A sliding collar on a stand's column carries the top pivot of a leg, and this piece joins the two.

From the column's axis, the pivot is 29 mm out, level with the middle of the collar. The collar's flat outer wall is 10.3 mm from the axis, 17 mm high and made of 2 mm mild steel. The leg's radial plane meets that wall at 43°, not squarely. The leg is a pair of strips, 15 mm wide, one on each side of that plane with 2.8 mm between them, on a 5 mm rivet. It swings from 4° to 45° off the column.

The pivot carries up to 125 N outward or inward and 65 N upward. Expect damp and knocks in transit. 10,000 a year.

The strips leave 2.8 mm, so a flat 2.5 mm plate fits between them with 0.3 mm to spare. I stamp it from mild steel, which welds to the collar, and chrome it after welding.

It is 15 mm wide, like the strips, and fits on the 17 mm wall with 1 mm left above and below for the weld. The outer end is a half circle about the pivot, so no corner stands out as the leg swings. The hole is 5.2 mm for a free-turning 5 mm rivet.

From root to pivot it measures 12.6 mm. The root is cut square: at 43° one edge touches the wall and the weld fills the wedge behind the other, which saves an angled cut. The upward load bends the root with 65 N × 12.6 mm = 0.8 N m, or about 9 MPa.

The model, in CadQuery:

```python
"""Short lug. The pivot is at the origin; x points outward from the column, y up and z along the rivet."""

from math import cos, radians, sin
import cadquery as cq

RIVET_HOLE = 5.2
LEG_DIRECTIONS = (-90, 30, 150)
TOP_PIVOT_R = 29
COLLAR_T = 2
COLLAR_W = 16.6
LUG_T, LUG_W = 2.5, 15
LOCK_DIRECTION = -13


def sind(angle):
    return sin(radians(angle))


def cosd(angle):
    return cos(radians(angle))


LUG_LENGTHS = [TOP_PIVOT_R - ((COLLAR_W + LUG_T * cosd(a - LOCK_DIRECTION)) / 2 + COLLAR_T) / abs(sind(a - LOCK_DIRECTION)) for a in LEG_DIRECTIONS[:2]]
length = min(LUG_LENGTHS)

lug = (
    cq.Workplane("XY")
    .moveTo(0, LUG_W / 2)
    .lineTo(-length, LUG_W / 2)
    .lineTo(-length, -LUG_W / 2)
    .lineTo(0, -LUG_W / 2)
    .threePointArc((LUG_W / 2, 0), (0, LUG_W / 2))
    .close()
    .moveTo(0, 0)
    .circle(RIVET_HOLE / 2)
    .extrude(LUG_T / 2, both=True)
)

result = lug
```
